This piece backs the flange of a 6.4 mm blind rivet while its mandrel is pulled. It also opens the tool's jaws. Datum: the front face of the steel sleeve that carries it; distances run rearward.

- Sleeve: 17 mm across at the front, with an M8x1 hole 5.9 mm deep at its edge.
- Mandrel: up to 4.0 mm thick, at least 27 mm long. At least 10 mm must be left for the jaws.
- Jaws: three, sliding in a 12° (half angle) cone. With their case fully forward, shut jaws would close to 1.5 mm bore, with the front outer edge at 2.3 mm, 3.02 mm off the axis. Their front ends slope inward and rearward at 35°. Pushed back, they open.
- The case's mouth is 8 mm wide and comes to 6.8 mm.
- Load: 12 kN on the front, and jaw contact every stroke.
- Changed by the user with a small spanner. 20,000 a year.

The bore is 4.2 mm, 0.2 over the thickest mandrel, and the jaws should open a little wider, to 4.4 mm. Each jaw then moves out 1.45 mm, so it must be pushed back 1.45/tan 12° = 6.8 mm.

That fixes the tail. It is 6.6 mm across to enter the case's mouth, and its edge meets the sloping jaw ends 0.8 mm further back: 2.3 + 6.8 + 0.8 = 9.9 mm. The end is coned at 35° to match the jaws. With a 4 mm head the piece is 14.6 mm long, which leaves 12.4 mm of the shortest mandrel for the jaws.

The head is a 12 mm hexagon, so the piece is turned from hexagon bar. It carries the load on 74 mm² of sleeve face, 161 MPa at 12 kN, and the thread only locates it. C45 is hardened because the jaws rub the tail every stroke, then blackened.

The model, in CadQuery:

```python
"""Nosepiece 64.

z = 0 is the sleeve's front face, and z runs forward, so what lies rearward is negative.
SLEEVE_TIP, CASE_Z and yoke_z are heights above the pivots of the tool's handles.
"""

import cadquery as cq
from math import asin, cos, degrees, radians, sin, tan

PIVOT_X, YOKE_X = 28.5, 16.5
CRANK, LINK_L = 24, 44.5
SHUT, OPEN = 3.7, 45  # each handle's angle to the axis
SLEEVE_TIP = 106
SLEEVE_WEB = 3.5
NOSE_AF, NOSE_H = 12, 4
NOSE_CHAMFER = [(NOSE_AF / 2 - 0.5, NOSE_H), (NOSE_AF / 2 + 1.5, NOSE_H - 1.2)]
NOSE_THREAD, NOSE_THREAD_L, NOSE_TAIL_D = (8, 1), 6, 6.6  # M8x1
NOSE_BORES = {3.2: 2.3, 4.0: 2.9, 4.8: 3.6, 6.4: 4.2}  # rivet size: bore for the mandrels of ISO 15977, 15979 and 15983
DRILL_POINT = 118
CONE, RAMP = 12, 35  # half angle of the jaws' cone, and slope of their ends
JAW_OUT = 4.5
JAW_PLAY = 0.02
JAW_SHUT, JAW_LEAST, JAW_OVER = 1.5, 3.1, 0.2  # the jaws' bore when shut, the least that it opens to, and its lead over the nosepiece's
CASE_MOUTH = 8
CASE_FACE_D = 11


def slope(angle):
    return tan(radians(angle))


def link_lean(angle):
    """The links' angle to the axis, with the handles at this angle."""
    return degrees(asin((PIVOT_X - YOKE_X + CRANK * sin(radians(angle))) / LINK_L))


def yoke_z(angle):
    """Height of the crosshead's pins, with the handles at this angle."""
    return -CRANK * cos(radians(angle)) - LINK_L * cos(radians(link_lean(angle)))


def jaw_spread(rivet):
    """How far each jaw moves outward to take this rivet's mandrel."""
    return (max(NOSE_BORES[rivet] + JAW_OVER, JAW_LEAST) - JAW_SHUT) / 2


def nose_shank(rivet):
    """Length under a nosepiece's head: its tail opens the jaws a little wider than its bore."""
    back = jaw_spread(rivet) / slope(CONE) + (JAW_R + jaw_spread(rivet) - NOSE_TAIL_D / 2) * slope(RAMP)
    return SLEEVE_TIP - CASE_Z - STROKE - JAW_OUT + back


STROKE = yoke_z(OPEN) - yoke_z(SHUT)
POINT = slope(90 - DRILL_POINT / 2)
CASE_Z = SLEEVE_TIP - SLEEVE_WEB - CASE_FACE_D / 2 * POINT - STROKE
JAW_R = CASE_MOUTH / 2 - JAW_OUT * slope(CONE) - JAW_PLAY


def relief(thread):
    """Diameter and width of the groove at the end of an outside thread."""
    d, pitch = thread
    return d - 1.45 * pitch, 1.5 if d < 10 else 2 * pitch


def turn(profile):
    """Revolves a half section, given as (radius, z), about the z axis."""
    return cq.Workplane("XZ").polyline(profile).close().revolve(360, (0, 0, 0), (0, 1, 0))


def stud(thread, shoulder, tip):
    """Half section of an outside thread, from the shoulder over its relief to its chamfered tip."""
    (d, pitch), (neck, width), way = thread, relief(thread), 1 if tip > shoulder else -1
    lead = 0.7 * pitch
    return [(neck / 2, shoulder), (neck / 2, shoulder + way * width), (d / 2, shoulder + way * width),
            (d / 2, tip - way * lead), (d / 2 - lead, tip)]


def nose_tail(rivet):
    """Half section of a nosepiece's tail, down to the land round its bore."""
    r, land, end = NOSE_TAIL_D / 2, NOSE_BORES[rivet] / 2 + 0.3, -nose_shank(rivet)
    return [(r, end), (land, end - (r - land) * slope(RAMP))]


rivet = 6.4

tail = nose_tail(rivet)
nose = (
    cq.Workplane("XY")
    .polygon(6, NOSE_AF / cos(radians(30)))
    .extrude(NOSE_H)
    .intersect(turn([(0, NOSE_H), *NOSE_CHAMFER, (NOSE_AF, 0), (0, 0)]))
    .union(turn([(0, 0), *stud(NOSE_THREAD, 0, -NOSE_THREAD_L), *tail, (0, tail[-1][1])]))
    .faces(">Z")
    .workplane()
    .hole(NOSE_BORES[rivet])
)

result = nose
```
